On the face of a busbar transformer's case, this part carries an M4 clamp screw that presses down on the live bar with 300 N, and passes the reaction into the case. From the edge where the window's roof meets the face: the roof has a T-slot 6.2 wide and 2.7 high, its two rails 1.4 thick and 3.4 apart, ending 17.5 mm in, with another clamp from 21 mm on; the face has a blind pocket 9.4 x 1.5 mm, 4.8 deep, 21.5 up. The screw's axis is 3.3 mm in front of the face, and its 4.5 mm tip and 4.4 mm collar, 11.3 long together, must draw in completely. A cable leaves 3 mm under the roof, 11.5 mm is free in front, and the part pulls off by hand without tools; V-0, 100,000 a year.

The guide must insulate, hold a thread and flex a little, so it is moulded in PA6-GF30 V0. The mould splits on the middle plane, with a core pin from each end.

The body is a tube, 6.4 mm outside and 30 long. Its lower bore, 4.8 mm at the mouth and 11.3 deep, swallows tip and collar. Above it are 8 mm of tapped M4; 6 mm engaged see 300 / (3.14 x 4 x 6) = 4 MPa.

A tongue 6 mm wide and 2.3 deep bears under the roof and stays inside the 3 mm that the cable leaves. Because the screw is 3.3 mm out, the guide tends to tip; wings 11 mm wide, 21.5 up, bear on the face with 300 x 3.3 / 21.5 = 46 N. A key between them locates it in the pocket.

A T-head 7 mm long rides on the rails. The tongue's thinner end has a hook behind them, sloped so that a firm pull frees it.

CAD program (build123d, mm):

```python
"""Clamp guide. Z up the screw's axis, Y toward the case.

The origin is at the tube's lower end, 3.3 in front of the edge between roof and face and 2.3 below it.
"""

from math import asin, atan2, cos, hypot, radians, sin, tan
from build123d import *

DRAFT = 0.7  # on the deep walls of all mouldings
BORE_DRAFT = 0.5  # in the clamp guides and on their tips
PLAY = 0.1
DEPTH = 42
WALL = 1.2
FACE = DEPTH / 2
WINDOW_Z = 33
WINDOW_STEPS = [(40.5, 11), (31, 21), (16, 31)]
ROOF_Z = WINDOW_Z + WINDOW_STEPS[-1][1] / 2
CHANNEL_H = 2.7
RAIL_W = 1.4
RAIL_T = 1.4
RAIL_END = 3.5
BAY = 15  # from the case's middle to the back of the wall behind the key's pocket
BLIND = FACE - BAY - WALL  # depth of the key's pocket
THREAD = 4
NOSE_H = 0.4
GUIDE_D, GUIDE_L, GUIDE_Z = 6.4, 30, 46.2
WING_W, WING_T, WING_Z = 11, 1.5, 70
GUIDE_OFF = 3.3  # from the screw's axis to the face
GUIDE_BORE = 4.8
KEY_W, KEY_T = 9, 1.3
TONGUE_W, TONGUE_GAP, TONGUE_TAPER = 6, 0.3, 1.4
TEE_L = 7  # the tongue's head, which runs on the rails
HOOK_H, HOOK_ANGLE = 0.9, 70  # a firm pull rides over its back
TIP_L = 10.5
COLLAR_H = 0.8
NUT_LOW = TIP_L + COLLAR_H  # the tip goes right into the guide
NUT_HIGH = NUT_LOW + 2 * THREAD
LOW = (Align.CENTER, Align.MIN)
UP = (Align.CENTER, Align.CENTER, Align.MIN)


def drafted(sketch, start, end, angle=DRAFT):
    """The sketch extruded from one height to another, narrowing by the angle (widening if it is negative)."""
    base, prisms = Plane.XY.offset(start), []
    for face in sketch.faces():
        with BuildPart() as prism:
            extrude(base * face, end - start, dir=(0, 0, 1))
            draft([f for f in prism.faces() if abs(f.normal_at().Z) < 0.5], base, angle if end > start else -angle)
        prisms.append(prism.part)
    return Part() + prisms


def guide_bores():
    """For the tip from below, and for the screw's hex key from above."""
    with BuildSketch() as mouth:
        Circle(GUIDE_BORE / 2)
    return drafted(mouth.sketch, 0, NUT_LOW, BORE_DRAFT), drafted(mouth.sketch, GUIDE_L, NUT_HIGH, BORE_DRAFT)


nut_d = THREAD

wing_z, roof, tip = WING_Z - GUIDE_Z, ROOF_Z - GUIDE_Z, GUIDE_OFF + FACE - TONGUE_GAP
with BuildPart() as guide:
    # Wings, tangent to the tube, which bear on the face, and the key between them
    with BuildSketch(mode=Mode.PRIVATE) as wing:
        with Locations((GUIDE_OFF, wing_z)):
            Rectangle(GUIDE_D, WING_T, align=(Align.MAX, Align.CENTER))
    add(Plane.YZ * drafted(wing.sketch, 0, WING_W / 2))
    with BuildSketch():
        reach = hypot(WING_W / 2, GUIDE_OFF)
        touch = atan2(GUIDE_OFF, WING_W / 2) - radians(90) + asin(GUIDE_D / 2 / reach)
        Polygon((0, 0), (GUIDE_D / 2 * cos(touch), GUIDE_D / 2 * sin(touch)), (WING_W / 2, GUIDE_OFF), (0, GUIDE_OFF), align=None)
    extrude(amount=GUIDE_L, mode=Mode.INTERSECT)
    with BuildSketch(mode=Mode.PRIVATE) as key:
        with Locations((GUIDE_OFF + BLIND - 3 * PLAY, wing_z)):
            Rectangle(BLIND, KEY_T, align=(Align.MAX, Align.CENTER))
    add(Plane.YZ * drafted(key.sketch, 0, KEY_W / 2))
    mirror(about=Plane.YZ)

    Cylinder(GUIDE_D / 2, GUIDE_L, align=UP)
    Box(TONGUE_W, GUIDE_OFF, wing_z, align=(Align.CENTER, Align.MIN, Align.MIN))  # spine

    # Tongue: it bears under the window's roof, and its springy end hooks behind the rails
    with BuildSketch(Plane.YZ):
        hook = GUIDE_OFF + FACE - RAIL_END
        crest = hook + HOOK_H / tan(radians(HOOK_ANGLE))
        Polygon((0, 0), (2 * GUIDE_OFF, 0), (tip, TONGUE_TAPER), (tip, roof - NOSE_H), (crest + NOSE_H, roof + HOOK_H), (crest, roof + HOOK_H),
                (hook, roof), (0, roof), align=None)
    extrude(amount=TONGUE_W / 2, both=True)

    # Its T-head lies over the rails, so that the tongue cannot drop out of its catch
    with BuildSketch(Plane.XZ.offset(-GUIDE_OFF)):
        with Locations((0, roof)):
            Rectangle(TONGUE_W - 2 * RAIL_W, CHANNEL_H, align=LOW)
        with Locations((0, roof + RAIL_T + PLAY)):
            Rectangle(TONGUE_W, CHANNEL_H - RAIL_T - PLAY, align=LOW)
    extrude(amount=-TEE_L)
    chamfer(guide.edges(Select.LAST).filter_by(Axis.X).group_by(Axis.Y)[-1].sort_by(Axis.Z)[-3:], NOSE_H)
    add(guide_bores(), mode=Mode.SUBTRACT)
    Hole(nut_d / 2)

result = guide.part
```
